- Stops a blower wheel from blowing straight down on one patch of the filter below. The air must leave lengthways instead, round both ends of this part.
- Datum: the wheel's axis; x along the unit, heights from the ceiling grid.
- The wheel, 280 mm across, turns above it, with its lowest point at z 179.4.
- Two air guides stand on it at z 171 and must be closed from below. They reach x ±225 and y ±222.
- It hangs on four posts, whose feet stand at z 171 and reach y ±248. Their 4.8 mm rivets are at x/y 197/28, -150/237 and the two opposite points.
- Walls face its ends at x ±299, with 6 mm of foam on them from z 189 up; the housing is 598 mm wide inside.
- Flow 0.233 m³/s, at most 3 m/s round the ends; pressure up to 340 Pa.
- A foam sheet, 372 x 444 x 6 mm, is glued underneath.
- 300 a year, upstream of the filter.

This is a plain tray, laser-cut and folded from 1.2 mm galvanised sheet. It lies upstream of the filter, so it needs no paint.

Its length settles two things. At 456 mm it closes the guides from below with 3 mm to spare at each end, and leaves 65 mm, seen from above, to the foam on the walls. Through gaps of that width the air passes at 0.233/(2 x 0.065 x 0.598) = 3.0 m/s, with nothing to spare. A longer baffle would exceed the 3 m/s allowed. The width of 540 mm takes in the posts' feet.

Both side edges are folded down by 15 mm. That stiffens the sheet against the wheel's pulsing air, and keeps the upper face flat for guides and posts. The lining lies between these lips, clear of the four 4.9 mm rivet holes.

Even with all 340 Pa on one face, the load is 340 x 0.456 x 0.54 = 84 N. With 24 N of weight, that makes 27 N per rivet.

The model, in build123d:

```python
"""Baffle. The origin is the middle of the unit's footprint, on the ceiling grid; the wheel's axis is at x -305."""

import math
from itertools import product as combinations_of
from build123d import *

SHEET = 1.2  # housing and decks
RIVET_HOLE = 4.9
LENGTH = 1210
WIDTH = 600
END, SIDE = LENGTH / 2, WIDTH / 2
FOOT_Z = 53  # the housing's lower edge, on the base
STEP_Z = 165
DECK_X, DECK_Z = -5, 300  # the blower deck's end and top
FLANGE, EDGE = 28, 15  # width of a flange; its fasteners from the corner
TAB_HOLE = 12
RIVET_LOW, END_RIVET_Y = FOOT_Z + FLANGE / 2, SIDE - FLANGE / 2
DECK_ROW, DECK_LEG_ROW = (-593, -33, 5), (RIVET_LOW, 273, 3)
STEP_ROW = (204, 588, 4)
TALL_END_ROW, DECK_END_ROW = (RIVET_LOW, 483, 5), (-200, 200, 4)
PARTITION_ROW, PARTITION_RIVET_Z = (-240, 240, 4), STEP_Z + 13
BLOWER_X = -305
BAFFLE_Z, BAFFLE_LENGTH, BAFFLE_WIDTH = 171, 456, 540
GUIDE_HEIGHT = DECK_Z - SHEET - BAFFLE_Z
CUTOFF = (157, -34)
GUIDE_Y = 222
TONGUE_ANGLE = 45
TONGUE_POST, TAIL_POST = 72, -150  # where the posts stand along a guide
GUIDE_RIVET_PITCH = 70
DIVIDER_X = -85
DUCT_LAP = 4
DUCT_RIVET = 11
DUCT_ROW = (-100, 100, 3)
MAINS_X = -505
MAINS_RIVET_Y = (-240, -95)
OUTLET_Y = (-185, 70)
OUTLET_Z = (390, 430)
OUTLET_SIZE = (OUTLET_Y[1] - OUTLET_Y[0], OUTLET_Z[1] - OUTLET_Z[0])
X, Y, Z = Vector(1, 0, 0), Vector(0, 1, 0), Vector(0, 0, 1)
BOTH = (-1, 1)
CUT = Mode.SUBTRACT


def pair(offset, middle=0):
    return (middle - offset, middle + offset)


def row(first, last, count):
    return [first + (last - first) * k / (count - 1) for k in range(count)]


def polar(radius, degrees, about=(0, 0)):
    return (about[0] + radius * math.cos(math.radians(degrees)), about[1] + radius * math.sin(math.radians(degrees)))


def seat(point, out, across=None):
    """The place of a part that sits at point, with its z axis along out."""
    return Location(Plane(point, x_dir=across, z_dir=out))


def seats(xs, ys, zs, out):
    """A row or grid of seats; each coordinate is one value or several."""
    return [seat(point, out) for point in combinations_of(*(v if isinstance(v, (list, tuple)) else [v] for v in (xs, ys, zs)))]


HALVES = [Rot(0, 0, 0), Rot(0, 0, 180)]
BLOWER = Pos(BLOWER_X, 0, 0)
GUIDES = [BLOWER * half * Pos(0, 0, BAFFLE_Z) for half in HALVES]
POSTS_ON_GUIDE = [Pos(*polar(TONGUE_POST, TONGUE_ANGLE, CUTOFF)) * Rot(0, 0, TONGUE_ANGLE), Pos(TAIL_POST, GUIDE_Y)]
POSTS = [guide * post for guide in GUIDES for post in POSTS_ON_GUIDE]
POST_WEB_HOLES = seats(0, -SHEET, pair(GUIDE_RIVET_PITCH / 2, GUIDE_HEIGHT / 2), -Y)
POST_FOOT_HOLE = seat((0, EDGE, -SHEET), -Z)
POST_HEAD_HOLE = seat((0, EDGE, GUIDE_HEIGHT + SHEET), Z)
DUCT = Pos(DIVIDER_X, sum(OUTLET_Y) / 2, sum(OUTLET_Z) / 2)
DUCT_HALVES = [DUCT, DUCT * Rot(180, 0, 0)]
DUCT_WIDTH, DUCT_HEIGHT = (size + 2 * DUCT_LAP for size in OUTLET_SIZE)
DUCT_HOLES = seats(-SHEET, row(*DUCT_ROW), DUCT_HEIGHT / 2 + DUCT_RIVET, -X)
TALL_END_Z = {-1: row(*TALL_END_ROW), 1: [z for z in row(*TALL_END_ROW) if z < DECK_Z]}
RIVETS = {
    "guide": [post * hole for post in POSTS for hole in POST_WEB_HOLES],
    "baffle": [post * POST_FOOT_HOLE for post in POSTS],
    "post": [post * POST_HEAD_HOLE for post in POSTS],
    "mains box": seats(MAINS_X - TAB_HOLE, MAINS_RIVET_Y, DECK_Z - SHEET, -Z),
    "partition": seats(DECK_X + SHEET, row(*PARTITION_ROW), PARTITION_RIVET_Z, X),
    **{("deck", way): [*seats(row(*DECK_ROW), way * SIDE, DECK_Z - EDGE, way * Y),
                       *seats(DECK_X - FLANGE / 2, way * SIDE, row(*DECK_LEG_ROW), way * Y)] for way in BOTH},
    **{("step", way): seats(row(*STEP_ROW), way * SIDE, STEP_Z - EDGE, way * Y) for way in BOTH},
    **{("low end", way): seats(END, way * END_RIVET_Y, (RIVET_LOW, STEP_Z - EDGE), X) for way in BOTH},
    **{("tall end", way): seats(-END, way * END_RIVET_Y, TALL_END_Z[way], -X) for way in BOTH},
    "deck end": seats(-END, row(*DECK_END_ROW), DECK_Z - EDGE, -X),
    "duct": [half * hole for half in DUCT_HALVES for hole in DUCT_HOLES],
}


def holes(places, d, reach=6):
    with Locations(*places):
        Cylinder(d / 2, 2 * reach, mode=CUT)


def setback(radius, into, out):
    """From a corner to where its bend begins."""
    return radius * math.tan(math.radians(into.get_angle(out) / 2))


def folded(corners, t, radii=None):
    """Section of a folded strip: corners lie on one face, with the metal on their left; radii are inside."""
    corners = [Vector(*corner) for corner in corners]
    ways = [(b - a).normalized() for a, b in zip(corners, corners[1:])]
    lefts = [Z.cross(way) for way in ways]
    edges = [Edge.make_line(corners[k], corners[k] + lefts[k] * t) for k in (0, -1)]
    for depth in (0, t):
        last = corners[0] + lefts[0] * depth
        for k, inside in enumerate(radii or [t] * (len(corners) - 2)):
            hand = math.copysign(1, ways[k].cross(ways[k + 1]).Z)
            r = inside + t * (hand > 0)
            centre = corners[k + 1] - ways[k] * setback(r, ways[k], ways[k + 1]) + lefts[k] * hand * r
            arc = [centre + left * (depth - hand * r) for left in (lefts[k], (lefts[k] + lefts[k + 1]).normalized(), lefts[k + 1])]
            edges += [Edge.make_line(last, arc[0]), Edge.make_three_point_arc(*arc)]
            last = arc[2]
        edges.append(Edge.make_line(last, corners[-1] + lefts[-1] * depth))
    section = Face(Wire(edges))
    return section if section.normal_at().Z > 0 else -section


half, z = BAFFLE_WIDTH / 2, BAFFLE_Z
with BuildPart() as baffle:
    with BuildSketch(Plane.YZ.offset(BLOWER_X)):
        add(folded([(half, z - EDGE), (half, z), (-half, z), (-half, z - EDGE)], SHEET))
    extrude(amount=BAFFLE_LENGTH / 2, both=True)
    holes(RIVETS["baffle"], RIVET_HOLE)

result = baffle.part
```
